Inside a robot's wrist this spur gear passes the tool's drive from a short shaft to an idler with 32 teeth, module 1.5 and 20°, whose axis is 54 mm away. Zero is the face of a 17 × 35 mm bearing on the shaft; the idler's teeth run from 6 to 18 mm. The gear must press on that bearing's inner ring. Its seat is 15.02 mm in diameter and ends at 17 mm, with a 5 × 5 × 14 mm key sunk 3 mm and an M5 thread in the end, for a screw with a 20 × 2 mm washer. Round the bearing six M4 screw heads stand 4 mm high on a 52 mm circle. The gear room is 90 mm across. It runs in grease and sees 21 N m at peak. Teeth can't be ground at this maker, who needs 1,500 a year.

The idler and the 54 mm distance settle the teeth: 72 − 32 = 40, with a 60 mm pitch diameter and 63 mm over the tips. They are 12 mm wide, level with the idler's.

A 25 mm hub, 6 mm long, reaches back to the bearing. It presses on the inner ring and keeps the toothed disc 2 mm clear of the screw heads round the bearing. The whole gear is 18 mm long, 1 mm more than its seat, so a washer under the M5 screw clamps it and the bearing together.

The 15 mm bore is ground for a press fit of 0.02 mm. The broached keyway leaves 2.5 mm of hub at its corners.

At 21 N m the tooth force is 21 / 0.03 = 700 N, or about 100 MPa at the root. 16MnCr5 is case-hardened mainly against wear. Because hardening moves the unground flanks, each tooth is thinned by 0.05 mm.

The part in build123d (millimetres):

```python
"""Cross gear."""

import math
from collections import namedtuple
from build123d import *

Round = namedtuple("Round", "outside bore", defaults=[()])  # steps of (diameter, length) from z = 0
Teeth = namedtuple("Teeth", "module count start end thinned")
Key = namedtuple("Key", "width height length sunk room", defaults=[0.2])  # room: over its back, in the hub; not read here, keyway_top() always allows 0.2
Groove = namedtuple("Groove", "seat floor start width")  # two diameters, and where it lies along z
WAYS = {"+X": (1, 0, 0), "-X": (-1, 0, 0), "+Y": (0, 1, 0), "-Y": (0, -1, 0), "+Z": (0, 0, 1), "-Z": (0, 0, -1)}


def facing(way, x=0, y=0, z=0, turn=0):
    """A place whose z axis points that way."""
    return Plane((x, y, z), x_dir=WAYS["+Z" if "X" in way else "+X"], z_dir=WAYS[way]).location * Rot(0, 0, turn)


def polar(radius, angle):
    return radius * math.cos(math.radians(angle)), radius * math.sin(math.radians(angle))


SNUG = 0.011
LEAD_IN = 0.5
STUB, SUN_BORE = 15, 75  # two shaft diameters; this gear sits on the first
KEYS = {STUB: Key(5, 5, 14, 3), 19: Key(6, 6, 16, 3.5), 32: Key(10, 8, 22, 5),  # by shaft: DIN 6885-1
        17: Key(5, 3, 12, 1.9, 0.1), 40: Key(12, 6, 20, 3.9), SUN_BORE: Key(20, 8, 45, 5.4),  # DIN 6885-3, the low form
        25: Key(5, 3, 20, 1.9, 0.1)}  # for a hollow shaft, whose 3 mm wall takes no deeper key
SCREW_BORES = (6.6, 9, 14)  # in turned pieces; they are only drilled
PRESSURE_ANGLE = 20
WRIST_THINNING = 0.05
SPUR_TEETH = {"cross": Teeth(1.5, 40, 6, 18, WRIST_THINNING), "idler": Teeth(1.5, 32, 3, 15, WRIST_THINNING), "side": Teeth(1.5, 24, 6, 18, WRIST_THINNING)}
SPUR = {"cross": Round([(25, 6), (63, 12)], [(STUB, 18)]), "idler": Round([(36, 3), (51, 12)], [(28 - SNUG, 12), (25, 3)]), "side": Round([(25, 6), (39, 12)], [(STUB, 18)])}
IDLER_GROOVE = Groove(28, 29.4, 2.7, 1.3)  # DIN 472


def spun(points, radius=0):
    """A solid of revolution about z through (radius, z), its free corners rounded."""
    face = Face(Wire.make_polygon([(r, 0, z) for r, z in points]))
    if radius:
        ends = (points[0][1], points[-1][1]) if len(points) > 6 else ()
        face = face.fillet_2d(radius, [v for v in face.vertices() if v.X > 0 and round(v.Z, 3) not in ends])
    return Solid.revolve(face, 360, Axis.Z)


def contour(steps, sign, chamfer=LEAD_IN, sharp=()):
    """(radius, z) along a row of steps, outside (sign 1) or inside (-1), with a lead-in on each edge."""
    points, z = [], 0
    for k, (d, length) in enumerate(steps):
        for end, other, way in ((z, k - 1, 1), (z + length, k + 1, -1)):
            rise = sign * (d - steps[other][0]) / 2 if 0 <= other < len(steps) else 2 * chamfer
            edge = [(d / 2 - sign * chamfer, end), (d / 2, end + way * chamfer)] if d and chamfer and rise >= 1.5 * chamfer and length > 2 * chamfer and d not in sharp else [(d / 2, end)]
            points += edge[::way]
        z += length
    return points


def turned(piece, chamfer=LEAD_IN):
    """The outer and the inner contour of a turned piece."""
    return contour(piece.outside, 1, chamfer), contour(piece.bore or [(0, length_of(piece))], -1, chamfer, SCREW_BORES)


def length_of(piece):
    return sum(length for _, length in piece.outside)


def half_section(outer, inner):
    with BuildSketch(Plane.XZ, mode=Mode.PRIVATE) as sketch:
        Polygon(*outer, *inner[::-1], align=None)
    return sketch.sketch


def half_tooth(module, count, radius, thinned):
    """Half the angle, in degrees, that an involute tooth takes at a radius."""
    pitch, pressure = module * count / 2, math.radians(PRESSURE_ANGLE)
    there = math.acos(min(1, pitch * math.cos(pressure) / radius))
    return math.degrees((math.pi / 2 * module - thinned) / (2 * pitch) + math.tan(pressure) - pressure - math.tan(there) + there)


def cut_teeth(teeth):
    pitch = teeth.module * teeth.count / 2
    root, tip = pitch - 1.25 * teeth.module, pitch + 1.1 * teeth.module
    first = max(root, pitch * math.cos(math.radians(PRESSURE_ANGLE)))
    radii = [first + (tip - first) * share for share in (0, 0.1, 0.35, 0.65, 1)]
    gap = lambda r, side: polar(r, 180 / teeth.count + side * (180 / teeth.count - half_tooth(teeth.module, teeth.count, r, teeth.thinned)))
    with BuildSketch(Plane.XY.offset(teeth.start), mode=Mode.PRIVATE) as sketch:
        with BuildLine():
            for side in (1, -1):
                Spline(*[gap(r, side) for r in radii])
                if first > root:
                    Line(gap(root, side), gap(first, side))
            Line(gap(root, 1), gap(root, -1))
            ThreePointArc(gap(tip, 1), gap(tip, 0), gap(tip, -1))
        make_face()
    cutter = Solid.extrude(sketch.sketch.face(), (0, 0, teeth.end - teeth.start))
    with PolarLocations(0, teeth.count):
        add(cutter, mode=Mode.SUBTRACT)


def key_for(d):
    return KEYS[round(d)]


def keyway_top(d):
    return round(d / 2 - key_for(d).sunk + key_for(d).height + 0.2, 2)


def broach(d):
    Box(keyway_top(d), key_for(d).width, 400, align=(Align.MIN, Align.CENTER, Align.CENTER), mode=Mode.SUBTRACT)


def key_at(d, middle):
    return facing("+X", d / 2 - key_for(d).sunk, 0, middle)


def key_outline(key, play=0):
    with BuildSketch(mode=Mode.PRIVATE) as sketch:
        SlotOverall(key.length - play, key.width - play)
    return sketch.face()


def key_seats(seats):
    for d, middle in seats:
        extrude(key_at(d, middle) * key_outline(key_for(d)), key_for(d).height, mode=Mode.SUBTRACT)


def cut_groove(groove):
    edge, end = groove.seat + math.copysign(1, groove.seat - groove.floor), groove.start + groove.width
    add(spun([(edge / 2, groove.start), (groove.floor / 2, groove.start), (groove.floor / 2, end), (edge / 2, end)]), mode=Mode.SUBTRACT)


def gear(blank, teeth, bore=0, shank=(), groove=None):
    """A spur gear with a keyway through its bore, or a key seat in its shank."""
    with BuildPart() as wheel:
        revolve(half_section(*turned(blank)))
        cut_teeth(teeth)
        if bore:
            broach(bore)
        if groove:
            cut_groove(groove)
        key_seats(shank)
    return wheel.part


def make_spur_gear(name):
    if name == "idler":
        return gear(SPUR[name], SPUR_TEETH[name], groove=IDLER_GROOVE)
    return gear(SPUR[name], SPUR_TEETH[name], SPUR[name].bore[0][0])


result = make_spur_gear('cross')
```
